Between a robot's column and the rear bearing of its counterbalance cylinder there is a gap of 38 mm, which this part keeps. It slides over a pin of Ø75 mm and bears on the column's machined iron boss, whose bore opens to Ø77 mm, at one end and on the bearing's inner ring, Ø85 mm at its side, at the other. An M16 screw through the pin clamps the stack with about 110 kN. The cylinder's opening, Ø104 mm, swings round the part. 150 are made a year.

Only compression acts here, so a plain ring of C45 is enough, turned and blackened. Its bore of 75.1 mm slides over the pin without guiding it. The outside is Ø82 mm: inside the ring's Ø85 mm side face, so it touches nothing that turns, and 11 mm clear of the cylinder's opening.

With 0.5 mm chamfers the end faces keep about 600 mm², but on the boss only the part outside Ø77 mm touches, about 500 mm². There 110 kN presses with about 220 MPa, which C45 and the boss's iron bear. The length of 38 mm sets the cylinder's plane, so both ends are faced square.

The model, in CadQuery:

```python
"""Pivot spacer."""

import cadquery as cq

CYLINDER_PLANE = 320
PIVOT_BEARING = (75, 115, 40)  # spherical roller bearing 24015: the overhung pin at the cylinder's rear tilts by 3.5 mrad, and it allows 8
BOSS_FACE = 262


def sleeve(bore, d, length, edge=0.5):
    return (
        cq.Workplane("XY")
        .circle(d / 2)
        .circle(bore / 2)
        .extrude(length)
        .edges("%CIRCLE")
        .chamfer(edge)
    )


HALF_PIVOT = PIVOT_BEARING[2] / 2

result = sleeve(PIVOT_BEARING[0] + 0.1, 82, CYLINDER_PLANE - BOSS_FACE - HALF_PIVOT)
```
